A robot looks for stair edges with small optical sensors under its chassis. Needed: 12,000 holders a year, one for each sensor.

Measure from the midpoint of two M3 threads, 28 mm apart across the beam, in the flat underside of the chassis.
- The beam points forward, 30 degrees below level.
- The middle of the sensor board's back lies 0.6 mm forward of the datum and 15.8 mm below it.
- Sensor board: 20 x 9 mm, 1 g, two M2 clearance holes 14 mm apart. A socket 7 x 4.2 mm stands 4 mm out of the middle of its back.
- The lead comes from a hole 20 mm behind the datum and plugs in from behind.
- Nothing may hang lower than 22 mm.
- The only load is vibration, but the angle must hold: the lens is 31 mm above the floor, and one degree moves the spot by about 2 mm.

One bend fixes the angle, so the holder is a laser-cut blank of 1.5 mm galvanised steel, folded once through 120 degrees. The leg then hangs down and back, and its face looks 30 degrees below level.

The foot is 37 x 9 mm with two 3.4 mm holes at 28 mm. The leg is 20 mm wide, like the sensor board, and ends 19.7 mm below the chassis, inside the 22 mm allowed.

The board lies flat on the leg and is screwed into two M2 threads cut in the sheet, so there are no loose nuts to hold under a chassis. An 8 mm wide notch, open at the leg's free end, clears the 7 mm socket and lets the plug in from behind.

The inside bend radius equals the sheet thickness.

CAD program (CadQuery, mm):

```python
"""Cliff bracket."""

import cadquery as cq

CLEAR = {2: 2.4, 3: 3.4, 4: 4.5, 5: 5.5, 8: 8.5}  # clearance holes by thread
CLIFF_DIP = 30
CLIFF_T = 1.5  # the inside bend radius is one thickness
CLIFF_PITCH = 28
CLIFF_FOOT = 4.5
CLIFF_LEG = 17.5
CLIFF_W = 20
CLIFF_EYE, CLIFF_HOLES, CLIFF_SOCKET = 13, 14, (7, 4.2, 4)  # the sensor's middle along the leg, its screws, and the JST GH socket on its back

CLIFF_BEND = (0, -CLIFF_FOOT, -2 * CLIFF_T)  # the axis of the bracket's bend

t, half = CLIFF_T, CLIFF_PITCH / 2 + 4.5

foot = (
    cq.Workplane("XY")
    .rect(2 * half, 2 * CLIFF_FOOT)
    .extrude(-t)
    .edges("|Z")
    .fillet(3)
    .faces(">Z")
    .workplane(origin=(0, 0, 0))
    .pushPoints([(CLIFF_PITCH / 2, 0), (-CLIFF_PITCH / 2, 0)])
    .hole(CLEAR[3])
)

bend = (
    cq.Workplane("XZ", origin=(0, -CLIFF_FOOT, 0))
    .moveTo(0, -t / 2)
    .rect(CLIFF_W, t)
    .revolve(90 + CLIFF_DIP, (0, -2 * t), (1, -2 * t))
)

# The leg is drawn flat, with the bend's axis along x through the origin
seat = (0, -CLIFF_EYE, 2 * t)
socket = (  # open for the sensor's socket
    cq.Workplane("XY", origin=seat)
    .moveTo(0, -CLIFF_SOCKET[1] / 2 - 0.6)
    .rect(CLIFF_SOCKET[0] + 1, 2 * CLIFF_SOCKET[1] + 2.4)
    .extrude(-t)
    .edges("|Z")
    .fillet(0.8)
)
leg = (
    cq.Workplane("XY", origin=seat)
    .moveTo(0, CLIFF_EYE - CLIFF_LEG / 2)
    .rect(CLIFF_W, CLIFF_LEG)
    .extrude(-t)
    .edges("|Z and <Y")
    .fillet(2)
    .faces(">Z")
    .workplane(origin=seat)
    .pushPoints([(CLIFF_HOLES / 2, 0), (-CLIFF_HOLES / 2, 0)])
    .hole(2)  # M2
    .cut(socket)
    .rotate((0, 0, 0), (1, 0, 0), 90 + CLIFF_DIP)
    .translate(CLIFF_BEND)
)

result = foot.union(bend).union(leg)
```
